Between the last gearbox of a palletizing robot and its gripper sits this part, which turns with the gripper. On the wrist's axis, the gearbox's output face looks down and has a 50 mm recess 6 mm deep and six M8 threads on a 72 mm circle. The gripper's mounting face lies 65 mm below it and follows ISO 9409-1-125-6-M10 in its bolt circle and dowel: six M10 screws on 125 mm and a 10 mm dowel on the same circle. Gripper and carton weigh 66 kg together; they twist the part with 200 N m and tilt it with about 300 N m. Every kilogram here loads the whole arm. 100 a year.

The two bolt circles face each other 65 mm apart, and the smaller one must stay within reach of a key. I make a hollow bell: a 15 mm web on top takes the M8 screws, and a 96 mm recess from below lets their heads and a key in. The tilt puts 2 x 300 / (6 x 0.036) = 2.8 kN on the worst of them, little for an M8.

Weight counts here, so it is aluminium 6061-T6, turned from both sides. The neck is 132 mm, which leaves an 18 mm wall. A spigot of 49.98 mm, 5 mm high, centres it in the gearbox.

The rim is 210 mm wide and 15 mm thick. M10 threads in aluminium want more depth than that, so a cone between rim and neck gives them 18 mm of thread. The dowel's hole is reamed for a press fit, and a 25 mm hole goes through the middle.

The model, in CadQuery:

```python
"""Tool flange. The bolt circle and dowel of ISO 9409-1-125-6-M10 lie on z = 0; the spigot on top centres it on the gearhead's output."""

import math
import cadquery as cq


def polar(r, degrees, at=(0, 0)):
    return (at[0] + r * math.cos(math.radians(degrees)), at[1] + r * math.sin(math.radians(degrees)))


def ring(r, count, first=0, at=(0, 0)):
    return [polar(r, first + 360 * k / count, at) for k in range(count)]


PITCH = {3: 0.5, 4: 0.7, 5: 0.8, 6: 1, 8: 1.25, 10: 1.5, 12: 1.75, 16: 2, 20: 2.5}  # ISO coarse threads
CLEAR = {3: 3.4, 4: 4.5, 5: 5.5, 6: 6.6, 8: 9, 10: 11, 12: 13.5, 16: 17.5, 20: 22}  # ISO 273 medium
LEAD_IN = 0.8
DOWEL_PRESS = 0.03  # a dowel's hole is reamed so much under size where it is to stay
SLIP = 0.02  # play of a spigot or pin in its H7 bore
GEARHEAD_FACE = -85
OUTPUT_SCREWS = ring(36, 6)
OUTPUT_PILOT = 50
FLANGE_D, FLANGE_T, FLANGE_NECK, FLANGE_FACE = 210, 15, 132, -150
FLANGE_SCREWS, FLANGE_DOWEL, FLANGE_RECESS, FLANGE_WEB = ring(62.5, 6, 30), (62.5, 0), 96, 15  # bolt circle and dowel of ISO 9409-1-125-6-M10


def holes(z, points, d, depth):
    """Cutters for round holes that run up from height z."""
    return cq.Workplane("XY", origin=(0, 0, z)).pushPoints(points).circle(d / 2).extrude(depth)


FLANGE_HEIGHT = GEARHEAD_FACE - FLANGE_FACE
SPIGOT_R = (OUTPUT_PILOT - SLIP) / 2

# half the section, chamfers included, turned about Z
flange = (
    cq.Workplane("XZ")
    .polyline([
        (FLANGE_RECESS / 2, 1),
        (FLANGE_RECESS / 2 + 1, 0),
        (FLANGE_D / 2 - 1, 0),
        (FLANGE_D / 2, 1),
        (FLANGE_D / 2, FLANGE_T - 2),
        (FLANGE_D / 2 - 2, FLANGE_T),
        (FLANGE_NECK / 2 + 10, FLANGE_T),
        (FLANGE_NECK / 2, FLANGE_T + 10),
        (FLANGE_NECK / 2, FLANGE_HEIGHT - 1),
        (FLANGE_NECK / 2 - 1, FLANGE_HEIGHT),
        (SPIGOT_R, FLANGE_HEIGHT),
        (SPIGOT_R, FLANGE_HEIGHT + 5 - LEAD_IN),
        (SPIGOT_R - LEAD_IN, FLANGE_HEIGHT + 5),
        (25 / 2, FLANGE_HEIGHT + 5),
        (25 / 2, FLANGE_HEIGHT - FLANGE_WEB),
        (FLANGE_RECESS / 2, FLANGE_HEIGHT - FLANGE_WEB),
    ])
    .close()
    .revolve(360, (0, 0), (0, 1))
)

flange = (
    flange
    .cut(holes(FLANGE_HEIGHT - FLANGE_WEB, OUTPUT_SCREWS, CLEAR[8], FLANGE_WEB))
    .cut(holes(0, FLANGE_SCREWS, 10, FLANGE_T + 3))
    .cut(holes(0, FLANGE_SCREWS, 10 - PITCH[10], FLANGE_T + 7.5))
    .cut(holes(0, [FLANGE_DOWEL], 10 - DOWEL_PRESS, 12))
)

result = flange
```
